Design the coupling under a prosthetic socket that grips a standard pyramid adapter. Measure heights from the underside of the pyramid's flange.

Below: the flange is 45 mm square and its top is at 5 mm. A dome rises from it, 34 mm across, of 25 mm radius, centred 12.3 mm below the datum. Above the dome stands a four-sided post up to 21 mm high and 21 mm across its corners. Its sides are undercut by 14 degrees. M8 set screws should press square on them, 17.5 mm up and 8.1 mm from the axis. The joint must tilt 7 degrees each way and be adjustable from outside.

Above: the socket's flat underside at 29 mm, with M6 threads on a 36 mm square, reached from below. Loads: 2,490 N straight down, or 2,260 N with 154 N m fore and aft and 81 N m sideways. It gets wet with sweat. We need 2,500 a year.

A thick ring grips the pyramid and a plate carries the socket, both in one piece of 420 stainless at 34 HRC, since the set screws load their threads heavily and sweat reaches them.

The ring is 44 mm outside with a 28 mm bore, so each M8 screw has about 8 mm of thread. The taps slope down and outward by 14 degrees, square to the post's sides. The foot starts 7.2 mm up and carries a narrow spherical seat of 25 mm radius. It rises by 1 mm toward its rim; left flat, it would dip 0.4 mm into the flange's edge at 7 degrees of tilt.

The plate is 51 mm square and 5.5 mm thick, with countersunk M6 holes from below. Four flats, 36.5 mm apart, are milled on the ring at 45 degrees to the set screws. They clear the M6 heads by 0.5 mm and keep the full wall where the threads are. Bore and seat are turned together.

CAD program (FreeCAD, mm):

```python
"""Socket receiver."""

import math
import FreeCAD as App
import Part
from FreeCAD import Vector


def sin(degrees):
    return math.sin(math.radians(degrees))


def cos(degrees):
    return math.cos(math.radians(degrees))


def tan(degrees):
    return math.tan(math.radians(degrees))


SOCKET_MOUNT = 46  # to the socket's underside from the axis of the knee below, which lies ROTOR_TOP under the pyramid's flange


def square(span):
    return [(a * span / 2, b * span / 2) for a, b in ((1, 1), (-1, 1), (-1, -1), (1, -1))]


SINK = 2.24  # head of an ISO 10642 screw, in diameters
DOME_R, DOME_D, DOME_FOOT = 25, 34, 6
PYRAMID_NECK = 13.1
PYRAMID_FOOT = 11.4
UNDERCUT = 14
RECEIVER_D = 44
RECEIVER_FLATS = 36.5
RECEIVER_BORE = 28
RECEIVER_FOOT = 7.2
SET_SCREW_AT = 17.5
FOUR_HOLE, PLATE_W, PLATE_T, PLATE_R = 36, 51, 5.5, 7.5  # four-hole socket plate: M6 on a square of 36
DOME_CENTRE = DOME_FOOT - math.sqrt(DOME_R ** 2 - DOME_D ** 2 / 4)
SET_SCREW_TIP = PYRAMID_NECK / 2 + (SET_SCREW_AT - PYRAMID_FOOT) * tan(UNDERCUT)
SET_SCREWS = [(Vector(SET_SCREW_TIP * cos(a), SET_SCREW_TIP * sin(a), SET_SCREW_AT), Vector(cos(a) * cos(UNDERCUT), sin(a) * cos(UNDERCUT), -sin(UNDERCUT))) for a in (0, 90, 180, 270)]
SET_SCREW_TAPS = [Part.makeCylinder(8 / 2, 13, position + direction * 16, direction * -1) for position, direction in SET_SCREWS]
ROTOR_TOP = 17
RECEIVER_TOP = SOCKET_MOUNT - ROTOR_TOP


def plate_sinks():
    holes = []
    d, sink = 6.6, SINK * 6
    end = d / 4
    for x, y in square(FOUR_HOLE):
        at = Vector(x, y, RECEIVER_TOP - PLATE_T)
        holes.append(Part.makeCylinder(d / 2, PLATE_T, at))
        holes.append(Part.makeCone(sink / 2, end, sink / 2 - end, at))
    return holes


def half_section(profile):
    """The section of a turned piece, from its corners (radius, z)."""
    points = [Vector(r, 0, z) for r, z in profile]
    return Part.Face(Part.makePolygon(points + points[:1]))


def receiver_blank(outside):
    """A receiver's turned body: these corners from its rim up and back to the bore, over the seat for the dome."""
    rim = math.sqrt(DOME_R ** 2 - (RECEIVER_FOOT - DOME_CENTRE) ** 2)
    section = half_section([(RECEIVER_BORE / 2, RECEIVER_FOOT), (rim + 0.8, RECEIVER_FOOT), (RECEIVER_D / 2, RECEIVER_FOOT + 1), *outside])
    blank = section.revolve(Vector(0, 0, 0), Vector(0, 0, 1), 360)
    return blank.cut(Part.makeSphere(DOME_R, Vector(0, 0, DOME_CENTRE)))


def socket_receiver_blank():
    reach, under = (PLATE_W / 2 - PLATE_R) * math.sqrt(2) + PLATE_R + 0.3, RECEIVER_TOP - PLATE_T
    return receiver_blank([(RECEIVER_D / 2, under), (reach, under), (reach, RECEIVER_TOP), (RECEIVER_BORE / 2, RECEIVER_TOP)])


receiver = Part.makeBox(RECEIVER_FLATS, RECEIVER_FLATS, RECEIVER_TOP, Vector(-RECEIVER_FLATS / 2, -RECEIVER_FLATS / 2, 0))
receiver.rotate(Vector(0, 0, 0), Vector(0, 0, 1), 45)

plate = Part.makeBox(PLATE_W, PLATE_W, PLATE_T, Vector(-PLATE_W / 2, -PLATE_W / 2, RECEIVER_TOP - PLATE_T))
plate = plate.makeFillet(PLATE_R, [e for e in plate.Edges if abs(e.Length - PLATE_T) < 0.001])

receiver = receiver.fuse(plate).removeSplitter()
receiver = receiver.common(socket_receiver_blank())
receiver = receiver.cut(plate_sinks() + SET_SCREW_TAPS)

result = receiver.removeSplitter()
Part.show(result)
```
